This piece turns a gear wheel's torque into the pull of a rod that works a robot's elbow. Measure inward from the wheel's face, on the wheel's axis. The wheel has twelve M10 threads on a 100 mm circle, the first in line with the rod's pin, and two 8 mm dowels on a 74 mm circle, 15° further on. From 2 to 18 mm sits a ball bearing, 120 × 150 × 16 mm, which carries one cheek of the robot's arm on your part. The cheek's inner face is at 25 mm and its radius is 100 mm. Inward of the bearing, its hole is 140 mm wide. The rod's pin is 190 mm off the axis, 25 mm in diameter, with an M8 thread in its end. The rod is 26 mm thick, with its middle at 62 mm. Peak torque is 1,000 N m. The rod then pulls with up to 12.5 kN, at 25° to the line from pin to axis. Screws must be reached from the rod's side. 400 needed yearly.

Hub, arm and pin boss lie at different levels, which a casting gives without much cutting. Ductile iron is strong enough and also serves as the bearing's journal, milled to 120 mm.

The hub passes through the cheek. Beyond it the arm is 18 mm thick, from 27 to 45 mm, which leaves 2 mm to the cheek. It narrows from 134 mm at the hub to 54 mm at the pin.

The rod pulls 26 mm beside the arm's middle. Of its 12.5 kN, 11.3 kN runs along the arm, and bends it with 11.3 × 26 = 294 N m. Just beyond the pin's boss the section is about 65 × 18 mm, which gives some 84 MPa, plus about 19 from the pull along and across the arm.

The pin is pressed 20 mm deep and drawn home by an M8 screw from behind. The M10 heads are sunk from the rod's side and clamp 28 mm of iron.

The model, in CadQuery:

```python
"""Crank. The wheel's axis is y, which points inward. The wheel's face lies at y = -80, and the pin toward -x."""

import math
import cadquery as cq

CRANK = 190
STOCK = 3
DRAFT = 2
K6 = 0.01
CLEAR = {3: 3.4, 4: 4.5, 5: 5.5, 6: 6.6, 8: 9, 10: 11, 12: 13.5, 16: 18.5}
HUB_END = 80
HUB_CIRCLE = 100
HUB_HEADS = 52
HUB_DOWEL_CIRCLE = 74
FOOT_PLAY = 2  # between the right cheek and its wheel; the crank slides in as far while the arm is lowered into the frame
SUPPORT_SIZE = (120, 150, 16)
SUPPORT_LEVEL = HUB_END - FOOT_PLAY - SUPPORT_SIZE[2]
CRANK_Y = (-53, -33)
PIN_D = 25
PIN_HEAD = 66


def slope(angle):
    return math.tan(math.radians(angle))


def right(y, x=0):
    """A sketch plane at y that looks toward the wheel (-y); sketches on it are (x, z)."""
    return cq.Workplane("XZ", origin=(x, y, 0))


def left(y, x=0):
    """A sketch plane at y that looks inward (+y)."""
    return cq.Workplane("ZX", origin=(x, y, 0))


def arm_outline(plane, pin_r, hub_r):
    """A line drawn taut round the pin's end and the hub."""
    nx = (pin_r - hub_r) / CRANK
    nz = math.sqrt(1 - nx**2)
    return (
        plane.moveTo(-CRANK + pin_r * nx, pin_r * nz)
        .threePointArc((-CRANK - pin_r, 0), (-CRANK + pin_r * nx, -pin_r * nz))
        .lineTo(hub_r * nx, -hub_r * nz)
        .threePointArc((hub_r, 0), (hub_r * nx, hub_r * nz))
        .close()
    )


def crank_casting():
    arm_y = CRANK_Y[1] - 2
    arm = arm_outline(right(arm_y), 27, 67).extrude(arm_y - CRANK_Y[0], taper=DRAFT).faces("<Y").edges().fillet(1)
    hub = right(CRANK_Y[0] + 1).circle(130 / 2).extrude(HUB_END + STOCK + CRANK_Y[0] + 1, taper=DRAFT)
    pin_boss = left(arm_y, -CRANK).circle(46 / 2).extrude(2 + STOCK, taper=10)
    screw_boss = (
        right(CRANK_Y[0] + 1, -CRANK)
        .circle(46 / 2)
        .extrude(PIN_HEAD + 2 + CRANK_Y[0] + 1, taper=10)
        .faces("<Y")
        .edges()
        .fillet(2)
    )
    core = left(-HUB_END - STOCK - 1).circle(60 / 2).extrude(HUB_END + STOCK + 1 + CRANK_Y[1], taper=3)
    return arm.union(hub).union(pin_boss).union(screw_boss).cut(core)


# hub side
hub_face = right(-HUB_END).circle(134 / 2).extrude(STOCK)
bearing_journal = (
    right(-SUPPORT_LEVEL).circle(164 / 2).circle(SUPPORT_SIZE[0] / 2 + K6).extrude(HUB_END - SUPPORT_LEVEL)
)
hub_screws = (
    right(-HUB_HEADS).polarArray(HUB_CIRCLE / 2, 0, 360, 12).circle(CLEAR[10] / 2).extrude(HUB_END - HUB_HEADS)
)
hub_dowels = right(CRANK_Y[1]).polarArray(HUB_DOWEL_CIRCLE / 2, 15, 360, 2).circle(8 / 2).extrude(HUB_END + CRANK_Y[1])

# For the screw that draws a rod pin into its seat from behind.
pin_screw_seat = right(-PIN_HEAD, -CRANK).circle(15 / 2).extrude(2)
pin_screw = right(CRANK_Y[0], -CRANK).circle(CLEAR[8] / 2).extrude(PIN_HEAD + CRANK_Y[0])

# pin side
pin_face = left(CRANK_Y[1], -CRANK).circle(60 / 2).extrude(STOCK)
seat_end = CRANK_Y[0] - 1
drill_end = seat_end - 1  # A blind hole is drilled deeper than it is tapped or reamed.
drill_r = PIN_D / 2 - 0.1
pin_seat = (
    cq.Workplane("XY", origin=(-CRANK, 0, 0))
    .polyline([
        (0, CRANK_Y[1]),
        (PIN_D / 2, CRANK_Y[1]),
        (PIN_D / 2, seat_end),
        (drill_r, seat_end),
        (drill_r, drill_end),
        (0, drill_end - drill_r * slope(20)),
    ])
    .close()
    .revolve(360, (0, 0, 0), (0, 1, 0))
)
hub_screw_seats = right(CRANK_Y[1]).polarArray(HUB_CIRCLE / 2, 0, 360, 12).circle(18 / 2).extrude(HUB_HEADS + CRANK_Y[1])

result = (
    crank_casting()
    .cut(hub_face)
    .cut(bearing_journal)
    .cut(hub_screws)
    .cut(hub_dowels)
    .cut(pin_screw_seat)
    .cut(pin_screw)
    .cut(pin_face)
    .cut(pin_seat)
    .cut(hub_screw_seats)
)
```
